- Hollow pivot on one side of a robot's tilting wrist; a fast drive shaft runs through it.
- Datum: wrist centre, measured outward along the tilt axis, mm.
- Wrist body: Ø35 bore, seat at 29 in a Ø51 recess 3 deep, four M3 on Ø42. Grease inside must not escape.
- Support: ball bearing 25 × 37 × 7 from 41.5 to 48.5, and a seal 28 × 35 × 4 from 37 to 41.
- Drive shaft: bearings 8 × 16 × 5 from 26 and from 43, the first fixed and the second free to float; seal 10 × 14 × 3 from 32. A Ø19 gear hub reaches out to 25.
- Radial load about 180 N; shaft at 5,150 rpm.
- 400 robots a year, one each.

Everything here is round and shares one axis, so this is a turned part. The seal runs on its outside, which asks for steel: C45.

A Ø50 flange, 3 mm thick, fills the recess in the wrist and takes the four screws. The spigot behind it fits the Ø35 bore and has a groove for an O-ring that keeps the grease in.

Outward the neck steps from Ø28 for the seal to Ø25.01 for the bearing, which sits tight. Between that seat and the drive shaft's outer bearing the wall is 4.5 mm, ample for 180 N.

Inside, a Ø22 mouth clears the gear hub. The first small bearing has a 15.99 mm seat and is held. The second has 16.01 mm and 0.5 mm of room behind it, so the shaft can grow with heat.

The part in FreeCAD (millimetres):

```python
"""Trunnion."""

import FreeCAD as App
import Part
from FreeCAD import Vector
from math import cos, radians, sin

SLIP = 0.03
PRESS = 0.01
FLOAT = 0.5  # beside the free ring of a floating bearing
CLEARANCE = {3: 3.4, 4: 4.5, 5: 5.5, 6: 6.6, 8: 9, 10: 11}


def polar(r, angle):
    return r * cos(radians(angle)), r * sin(radians(angle))


def circle(d, count, start=0):
    return [polar(d / 2, start + 360 * k / count) for k in range(count)]


def rect(u0, u1, v0, v1):
    return [(u0, v0), (u1, v0), (u1, v1), (u0, v1)]


GROOVE_W, GROOVE_H = 2, 1.2
TRUNNION_Y = 29
TRUNNION_SPOTS = circle(42, 4, 45)
SMALL_BEARING, CHEEK_BEARING = (8, 16, 5), (25, 37, 7)
CHEEK_SEAL, CHEEK_SEAL_Y = (28, 35, 4), 37  # keeps dirt out of the 25 x 37 x 7 support bearing
CAP_FLOOR = CHEEK_SEAL_Y + CHEEK_SEAL[2]
CHEEK_BEARING_Y = CAP_FLOOR + FLOAT
TRUNNION_PILOT, TRUNNION_FROM, TRUNNION_END = 35, 23, CHEEK_BEARING_Y + CHEEK_BEARING[2]
TRUNNION_STEPS = [
    (TRUNNION_PILOT - SLIP, TRUNNION_FROM, TRUNNION_Y),
    (50, TRUNNION_Y, 32),
    (CHEEK_SEAL[0], 32, CHEEK_BEARING_Y),
    (CHEEK_BEARING[0] + PRESS, CHEEK_BEARING_Y, TRUNNION_END),
]
TRUNNION_RING_Y = 25.5
TRUNNION_GROOVE = (TRUNNION_PILOT - 2 * GROOVE_H, TRUNNION_RING_Y - GROOVE_W / 2, TRUNNION_RING_Y + GROOVE_W / 2)
BEVEL_SEAL = (10, 14, 3)
TRUNNION_BORES = [
    (22, TRUNNION_FROM, 26),
    (SMALL_BEARING[1] - PRESS, 26, 31),
    (BEVEL_SEAL[1], 31, 43 - FLOAT),
    (SMALL_BEARING[1] + PRESS, 43 - FLOAT, TRUNNION_END),
]


def spin(profile):
    """Revolves a profile of (radius, height) about the Z axis."""
    points = [Vector(r, 0, z) for r, z in profile]
    face = Part.Face(Part.makePolygon(points + points[:1]))
    return face.revolve(Vector(0, 0, 0), Vector(0, 0, 1), 360)


def contour(steps, way, edge):
    """The line along steps of (diameter, from, to), with its outer corners chamfered; way is 1 on a shaft and -1 in a bore."""
    line = []
    for k, (d, z0, z1) in enumerate(steps):
        drops = [way * (d - steps[n][0]) / 2 if 0 <= n < len(steps) else 2 * edge for n in (k - 1, k + 1)]
        first, last = (max(0, min(edge, drop)) for drop in drops)
        line += [(d / 2 - way * first, z0), (d / 2, z0 + first), (d / 2, z1 - last), (d / 2 - way * last, z1)]
    return list(dict.fromkeys((round(r, 4), round(z, 4)) for r, z in line))


def turned(steps, bores, edge):
    return spin(contour(steps, 1, edge) + contour(bores, -1, edge)[::-1])


def neck(d, z0, z1):
    """A groove round a shaft or spigot, down to this diameter."""
    return spin(rect(d / 2, d / 2 + 2 * GROOVE_H, z0, z1))


SMALL_EDGE = 0.3

trunnion = turned(TRUNNION_STEPS, TRUNNION_BORES, SMALL_EDGE)
trunnion = trunnion.cut(neck(*TRUNNION_GROOVE))

# screw holes
for x, y in TRUNNION_SPOTS:
    trunnion = trunnion.cut(Part.makeCylinder(CLEARANCE[3] / 2, 4, Vector(x, y, TRUNNION_Y - 0.5)))

result = trunnion
Part.show(result)
```
